- Covers and ventilates the motor of a toy car's axle; the motor is held elsewhere.
- Datum: motor axis at the case's seam; x rear, y up, z negative into the housing; mm.
- Case, z = 0: recesses 4.2 across and 1.1 deep at (±13.3, 11.9), each with a 2.2 mm screw that reaches z = −6.5.
- Neighbouring shell: leaves room for a radius of 14.9 about the axis at the seam, and 0.1 round the roof. It covers the barrel's front, with the leads' exit, to z = −25, and its tongue fills the exit's mouth to z = −3, with 0.1 to spare at each side.
- Motor: 24 across, ending at z = −24.1, with a heat clip out to radius 12.5 (13.6 at its upper rear corner) and fins to z = −32.5. It gives off about 1.5 W when cruising.
- Wiring: a tie reaches z = −32.5. Two 2.8 mm leads, already soldered on, leave side by side at z = −27.5, toward the front and 17 degrees down.
- Handling: a thumb presses on top near the seam.
- Tape: two pieces are stuck on top last. They reach from near the seam to about z = −18, and toward the rear to z = −31.5.
- Surroundings: dry, dusty floors.
- Quantity: 100,000 a year.

Since the motor is wired before this part goes on, the leads' exit has to be open at the seam. A notch 6.2 mm wide at its closed end runs from z = 0 to −29.3, so the housing slides straight over both leads.

It is moulded in ABS along the motor's axis: a round barrel with walls of 1.5 to 1.8 mm under a flat, wider roof that gives the fins room. Warm air rises, so three slots low in the rear let air in, and slots in the roof's far end let it out. The roof's three flutes also open, but only from z = −14 to −21.5. Nearer the seam they are blind, so the roof stays closed where a thumb presses. Cut as the brief has it, the tape shuts about four fifths of these three openings, so its designer is asked to end both pieces at z = −13, 1 mm short of them. One slide forms the roof's openings and another the inlets.

Two hollow spigots locate the housing on the case, and the screws tap into the solid corners of the roof behind them. Solid all along, these corners would be 5.2 mm thick, or 6.5 mm with the edge that stands out at the rear, and the roof's end 3.8 mm, against walls of 1.8 mm, so they would sink and slow the cooling. The roof's slide therefore cores each corner from z = −10.5 to −33, and the rear edge with it. Both cores join the outer two slots in the end, and the end has a recess 2 mm deep from outside. That leaves walls of 1.5 to 2 mm, and 2.8 mm where they meet under a core. Round the screws up to 3.5 mm stays solid.

The part in FreeCAD (millimetres):

```python
"""Motor housing.

The origin lies on the wheels' axle at the seam. The brief's datum, the motor's axis, stands at x = 26.45, y = 21.92; z is the same.
"""

import FreeCAD as App
import Part
from FreeCAD import Vector
from math import acos, atan2, cos, degrees, hypot, radians, sin, tan


def polar(radius, angle, about=(0, 0)):
    return about[0] + radius * cos(radians(angle)), about[1] + radius * sin(radians(angle))


WALL = 1.8
DRAFT = 0.75  # degrees
SLOPE = tan(radians(DRAFT))
EDGE_R = 1
ROOT_R = 0.6  # inside corners
LEAD_IN = 0.3
GAP = 0.1  # between mouldings that lie side by side
MODULE, FINAL_MODULE = 0.5, 0.6  # first and second stage
PINION_TEETH, WHEEL_TEETH, COUNTER_TEETH, FINAL_TEETH = 10, 44, 17, 58
COUNTER_ANGLE, MOTOR_ANGLE = 53, 17
COUNTER = polar(FINAL_MODULE * (COUNTER_TEETH + FINAL_TEETH) / 2, COUNTER_ANGLE)
MOTOR = polar(MODULE * (PINION_TEETH + WHEEL_TEETH) / 2, MOTOR_ANGLE, COUNTER)
MOTOR_SCREW = (2.2, 9.5)
PILOT = 0.8  # of the screw's diameter
SPIGOT_D, SPIGOT_H = 4, 1
BARREL_R, BARREL_Z = 14.8, -34.8
ROOF_H = 15
ROOF_Z = -36.8
ROD_R, ROD_PITCH = 3.1, 26.6
RODS = [(MOTOR[0] + side * ROD_PITCH / 2, MOTOR[1] + ROOF_H - ROD_R) for side in (1, -1)]
HAUNCH = (8.5, 6)  # where the roof's sides run into the barrel
STEP_Z, STEP = -22.5, 0.3  # round the barrel
SCORE_Z, SCORE_W, SCORE_DEPTH = -27, 1, 0.4  # across the roof
EAVE = 1.3  # the roof's rear edge stands out so far, up to the score
LOFT_W = 22.4  # room for the heat sink
VENTS, VENT_PITCH, VENT_W, VENT_DEPTH = 5, 5.5, 3, 3
END_VENT_Z, MID_VENT_Z, MID_VENT_W, FLUTE_DEPTH = -30.2, (-21.5, -1.5), 2.2, 0.7
MID_VENT_END = -14  # from here to the seam the flutes are blind, and the roof bears a thumb
OUTER_VENT_X, OUTER_VENT_W = 11.65, 4.3  # the end's outer slots, from the motor's axis; they run into the corners' cores
CORE_Z = -10.5  # the corners are solid from the seam to here, for the screws
CORE = [((12.9, 10.1), 0.3), ((14.15, 11.6), 0.3), ((14.15, 17), 0.37), ((12.9, 17), 0.37)]  # a core's section, from the motor's axis; it widens upward for the slide
EAVE_CORE = (14.6, 2.6, -25.9, -11.2, 3.3)  # place from the motor's axis, width, ends and depth
INLET_Y, INLET_Z = (-7.5, -3, 1.5), (-31, -8)  # air comes in low at the rear and passes the can's flat
NOTCH_W, NOTCH_Z = 6.2, -29.3  # the leads' way out, open to the seam and hidden by the neighbouring shell
CAN_FLATS = 18.3
LEAD_D = 2.8


def belt_line(*circles, z=0):
    """The wire of a belt laid counter-clockwise round circles, each (centre, radius)."""
    pairs = list(zip(circles, circles[1:] + circles[:1]))
    normals = [degrees(atan2(b[1] - a[1], b[0] - a[0]) - acos((ra - rb) / hypot(b[0] - a[0], b[1] - a[1]))) for (a, ra), (b, rb) in pairs]
    edges = []
    for ((a, ra), (b, rb)), before, normal in zip(pairs, normals[-1:] + normals[:-1], normals):
        middle = before + (normal - before) % 360 / 2
        edges.append(Part.Arc(*(Vector(*polar(ra, angle, a), z) for angle in (before, middle, normal))).toShape())
        edges.append(Part.LineSegment(Vector(*polar(ra, normal, a), z), Vector(*polar(rb, normal, b), z)).toShape())
    return Part.Wire(edges)


def drafted(start, end, *circles, edge=0):
    """A prism on the belt line of the circles, from z = start, narrowing by the draft to z = end, where its edge may be rounded."""
    height = abs(end - start)
    if len(circles) == 1:
        (centre, radius), = circles
        solid = Part.makeCone(radius, radius - SLOPE * height, height, Vector(*centre, 0))
    else:
        narrowed = [(centre, radius - SLOPE * height) for centre, radius in circles]
        solid = Part.makeLoft([belt_line(*circles), belt_line(*narrowed, z=height)], True, True)
    if edge:
        solid = solid.makeFillet(edge, [e for e in solid.Edges if all(abs(v.Z - height) < 1e-5 for v in e.Vertexes)])
    if end < start:
        solid = solid.mirror(Vector(0, 0, 0), Vector(0, 0, 1))
    return solid.translated(Vector(0, 0, start))


def spigot(centre, face):
    """A hollow peg round a screw, which locates the next moulding."""
    return Part.makeCone(SPIGOT_D / 2, SPIGOT_D / 2 - GAP, SPIGOT_H, Vector(*centre, face))


def pilot_hole(centre, screw, mouth, depth):
    """A blind hole for a tapping screw, with a lead-in, going down from its mouth."""
    r = PILOT * screw[0] / 2 + SLOPE * screw[1] / 3
    down = Vector(0, 0, -1)
    lead = Part.makeCone(r + LEAD_IN, r, LEAD_IN, Vector(*centre, mouth), down)
    return lead.fuse(Part.makeCone(r, r - SLOPE * depth, depth - LEAD_IN, Vector(*centre, mouth - LEAD_IN), down))


def roof(grow=0.0):
    haunches = [(MOTOR[0] + side * HAUNCH[0], MOTOR[1] + HAUNCH[1]) for side in (-1, 1)]
    return [(centre, ROD_R + grow) for centre in RODS + haunches]


def eave():
    x, y = RODS[0]
    return [((x, y), ROD_R - 2 * GAP), ((x + EAVE + 1, y), ROD_R - 1)]


def loft_line(width):
    """The square room between the motor's axis and the roof."""
    half, top = width / 2 - EDGE_R, ROOF_H - WALL - EDGE_R
    return [((MOTOR[0] + x, MOTOR[1] + y), EDGE_R) for x, y in ((half, top), (-half, top), (-half, 0), (half, 0))]


def vent_places():
    return [MOTOR[0] + (k - (VENTS - 1) / 2) * VENT_PITCH for k in range(VENTS)]


def roof_slot(x, width, start, end, depth):
    """A slot with round ends, sunk into the roof from above."""
    face = Part.Face(belt_line(((start + width / 2, 0), width / 2), ((end - width / 2, 0), width / 2)))
    turn = App.Rotation(Vector(0, 0, 1), Vector(1, 0, 0), Vector(0, 1, 0), "XYZ")
    face.Placement = App.Placement(Vector(x, MOTOR[1] + ROOF_H - depth, 0), turn)
    return face.extrude(Vector(0, depth + 1, 0))


def lead_notch(end):
    """Runs from the seam along the barrel's front, 17 degrees down from the motor's axis."""
    ends = [(polar(r, MOTOR_ANGLE + 180, MOTOR), NOTCH_W / 2 - SLOPE * NOTCH_Z) for r in (CAN_FLATS / 2, BARREL_R + GAP)]
    return drafted(0, end, *ends, edge=LEAD_D / 2)


def housing_room():
    floor = BARREL_Z + WALL
    return drafted(0, floor, (MOTOR, BARREL_R - WALL), edge=ROOT_R).fuse(drafted(0, floor, *loft_line(LOFT_W), edge=ROOT_R / 2))


def roof_vents():
    """Five slots in the roof's end, of which the outer two are wider, and three flutes along it, which open at their far ends."""
    places = vent_places()[1:-1]
    ends = [roof_slot(x, VENT_W, ROOF_Z - VENT_W, END_VENT_Z, VENT_DEPTH) for x in places]
    ends += [roof_slot(MOTOR[0] + side * OUTER_VENT_X, OUTER_VENT_W, ROOF_Z - OUTER_VENT_W, END_VENT_Z, VENT_DEPTH) for side in (1, -1)]
    flutes = [roof_slot(x, MID_VENT_W, *MID_VENT_Z, FLUTE_DEPTH) for x in places]
    return ends + flutes + [roof_slot(x, MID_VENT_W, MID_VENT_Z[0], MID_VENT_END, VENT_DEPTH) for x in places]


def roof_cores():
    """Hollows in the roof's corners behind the screws, in its eave and in its end, which keep the walls even."""
    floor = BARREL_Z + WALL
    core = Part.Face(belt_line(*CORE, z=floor)).extrude(Vector(0, 0, CORE_Z - floor))
    corners = [half.translated(Vector(*MOTOR, 0)) for half in (core, core.mirror(Vector(0, 0, 0), Vector(1, 0, 0)))]
    return corners + [roof_slot(MOTOR[0] + EAVE_CORE[0], *EAVE_CORE[1:]), drafted(ROOF_Z, BARREL_Z, *roof(SLOPE * ROOF_Z - WALL))]


def air_inlets():
    """Three slots with round ends through the barrel's rear."""
    ends = [((INLET_Z[0] + MID_VENT_W / 2, 0), MID_VENT_W / 2), ((INLET_Z[1] - MID_VENT_W / 2, 0), MID_VENT_W / 2)]
    turn = App.Rotation(Vector(0, 0, 1), Vector(0, -1, 0), Vector(1, 0, 0), "XYZ")
    inlets = []
    for y in INLET_Y:
        face = Part.Face(belt_line(*ends))
        face.Placement = App.Placement(Vector(MOTOR[0], MOTOR[1] + y, 0), turn)
        inlets.append(face.extrude(Vector(BARREL_R + 1, 0, 0)))
    return inlets


stepped = STEP - SLOPE * STEP_Z
housing = drafted(0, STEP_Z, (MOTOR, BARREL_R))
housing = housing.fuse(drafted(0, ROOF_Z, *roof(), edge=EDGE_R / 2))
housing = housing.fuse(drafted(0, SCORE_Z, *eave(), edge=EDGE_R / 2))
housing = housing.fuse(drafted(STEP_Z, BARREL_Z, (MOTOR, BARREL_R - stepped), edge=EDGE_R))
housing = housing.removeSplitter()
housing = housing.cut(housing_room())
for opening in (*roof_vents(), *roof_cores(), *air_inlets(), lead_notch(NOTCH_Z)):
    housing = housing.cut(opening)
score_corner = Vector(MOTOR[0] - ROD_PITCH, MOTOR[1] + ROOF_H + SLOPE * SCORE_Z - SCORE_DEPTH, SCORE_Z - SCORE_W / 2)
housing = housing.cut(Part.makeBox(2 * ROD_PITCH, 2 * SCORE_DEPTH, SCORE_W, score_corner))
for centre in RODS:
    housing = housing.fuse(spigot(centre, 0))
    housing = housing.cut(pilot_hole(centre, MOTOR_SCREW, SPIGOT_H, MOTOR_SCREW[1]))

result = housing.removeSplitter()
Part.show(result)
```
